- Job: closes the top of a battery compartment outboard of a vehicle's frame rail, and gives the door's seal and latch something to bear on.
- Datum: the rail's underside (height 0) and the plane of the compartment's mouth.
- The rail is 40 wide; its outer side lies 67 inboard of the mouth.
- Two steel walls, 260 apart inside, end at the mouth and reach up to height 0.
- The door's foam seal presses on a band from 17 to 27 below the datum.
- The latch's cam turns up behind the part; its tip reaches 21 below the datum.
- Electronics whose top is 34 below the datum slide out through the mouth underneath.
- Road spray and grit from above; only latch and seal forces.
- 300 a year.

One angle of sheet can do all three jobs: a roof, a seal face and a catch. I laser-cut it from 3 mm S235 and bend it once, which needs no tool of its own and welds readily to the steel around it.

The roof is 87 wide, so it runs 20 under the rail and leaves a lap to weld. Its length of 260 fills the space between the walls.

The front flange hangs 30 down. That covers the seal's band with 3 to spare, gives the cam 9 of overlap, and leaves 4 above the electronics as they slide out. A deeper flange would catch them sooner than it would help the latch. The inner bend radius is 3, equal to the sheet.

The part in build123d (millimetres):

```python
"""Bay lintel. Roofs the bay outboard of the rail; the door's cam catches behind its flange."""

from build123d import *

DECK_Z = 590
RAIL_X = 235
RAIL_H = 80
RAIL_Z = DECK_Z - RAIL_H
BAY_X = 322
BAY_Y = 130
BAY_T = 3
LINTEL_Z = 480


def outline(corners):
    """A polygon; a third number rounds that corner."""
    with BuildSketch() as sketch:
        with BuildLine():
            Polyline([c[:2] for c in corners], close=True)
        make_face()
        for corner in corners:
            if len(corner) == 3:
                fillet(sketch.vertices().sort_by_distance((*corner[:2], 0))[0], corner[2])
    return sketch.sketch


def folded(path, t, r):
    """Section of bent sheet: path is one face, the metal lies to its left, r is the inner radius."""
    points = [Vector(*p) for p in path]
    headings = [(b - a).normalized() for a, b in zip(points, points[1:])]
    near, far = [], []
    for point, a, b in zip(points, [headings[0], *headings], [*headings, headings[-1]]):
        other = point + Vector(-a.Y - b.Y, a.X + b.X) * (t / (1 + a.dot(b)))
        turn = a.cross(b).Z
        radii = [(), ()] if abs(turn) < 1e-9 else [(r + t,), (r,)] if turn > 0 else [(r,), (r + t,)]
        near.append((point.X, point.Y, *radii[0]))
        far.append((other.X, other.Y, *radii[1]))
    return outline(near + far[::-1])


def along_y(sketch, y0, y1, mode=Mode.ADD):
    """Extrudes a sketch in (x, z)."""
    extrude(Plane.XZ.offset(-y0) * sketch, amount=y1 - y0, dir=(0, 1, 0), mode=mode)


with BuildPart() as lintel:
    along_y(folded([(0, LINTEL_Z - RAIL_Z), (0, 0), (RAIL_X - BAY_X, 0)], BAY_T, BAY_T), -BAY_Y, BAY_Y)

result = lintel.part
```
